The front wall of a resin gun's cradle stops the cartridge while two pistons are pushed toward it. Datum: the large chamber's axis, z up.

Requirements:
- Support a cartridge whose large chamber is 51 mm across, with a smaller one above it that reaches z = 46.5.
- Let the cartridge drop in from above with its outlet neck in place. The neck is either M15 on the datum axis, or up to 24 mm wide and centred at least 10 mm higher.
- Join for good to four steel strips, 1.9 mm thick: flat ones at 26 mm either side, z = 21 to 34, and curved ones of 26 mm inner radius about the datum, each from the horizontal down to 40° short of the bottom.
- Carry 1.5 kN forward, spread round the neck, about 82,000 times; 2.5 kN now and then without yielding.
- Resist rain and resin on site.

50,000 are needed a year.

The neck has to come in from above, so the plate needs a slot that is open at the top, and the load has to pass round it. I blank plate and slot in one stroke from weldable S355, 6 mm thick, and powder-coat it after welding.

The slot is 26 mm wide, 1 mm clear of the widest neck on each side. Its round floor lies 9 mm below the axis, 1.5 mm under an M15 neck. Going deeper would only thin the bridge.

That leaves legs 13 mm wide and a bridge 19 mm deep. The bridge gains 2 mm because the edge bulges below the 26 mm circle, between the curved strips. The slot's mouth has 2 mm radii for the hand and the cartridge.

The slot's foot is the weak spot, and sets the thickness. Take the strips as hinges, with half the load at each side of the slot, 13 mm from them. At 2.5 kN a 3.42 mm plate would yield: 1,250 N × 13 mm on a bridge of 19 × 3.42²/6 = 37 mm³ gives about 440 MPa, and S355 yields at 355. At 6 mm the bridge has 19 × 6²/6 = 114 mm³ and sees about 143 MPa, which leaves a factor of 2.5 for the peak at the slot's foot. Even a round hole in a wide plate raises the bending stress only about 1.9 times, here to some 270 MPa, so the plate holds 2.5 kN without yielding. The 82,000 strokes are to be tested.

The strips cover the rear 3.42 mm of the plate's edge, and the 2.58 mm in front of their ends is a ledge for the weld. So the thickness takes nothing from the cartridge's room or the pistons' travel. It does take 6 mm of the neck; whether enough is left in front for the mixer is to be tried with the cartridges.

CAD program (OpenSCAD, mm):

```openscad
// Front plate. Up, the brief's z, is y here; z runs back along the large chamber's axis, from the plate's front face.

$fn = 96;

CRADLE_R = 26;
PLATE_T = 6;  // the bridge under the neck slot sets the thickness
PLATE_TOP = 48;
PLATE_CORNER = 2;
KEEL_R = 19;
TROUGH_ANGLE = 50;
KEEL_Y = (KEEL_R - CRADLE_R) / sin(TROUGH_ANGLE);  // centre of the keel's arc; the keel reaches down between the curved strips, and bridges the neck slot
NECK_W = 26;  // slot for the cartridge's neck, deep enough for a central M15 one
NECK_Z = -9;
NECK_R = NECK_W / 2;

module cradle_and_keel() {
    hull() {
        circle(r = CRADLE_R);
        translate([0, KEEL_Y]) circle(r = KEEL_R);
    }
}

module neck_slot() {
    translate([0, NECK_Z + NECK_R]) {
        circle(r = NECK_R);
        translate([-NECK_R, 0]) square([NECK_W, CRADLE_R]);
    }
}

// upright beside the neck slot, rounded at the top
module arm() {
    hull() {
        translate([NECK_R, 0]) square([CRADLE_R - NECK_R, PLATE_CORNER]);
        for (x = [NECK_R + PLATE_CORNER, CRADLE_R - PLATE_CORNER])
            translate([x, PLATE_TOP - PLATE_CORNER]) circle(r = PLATE_CORNER);
    }
}

linear_extrude(height = PLATE_T) {
    difference() {
        cradle_and_keel();
        neck_slot();
    }
    arm();
    mirror([1, 0]) arm();
}
```
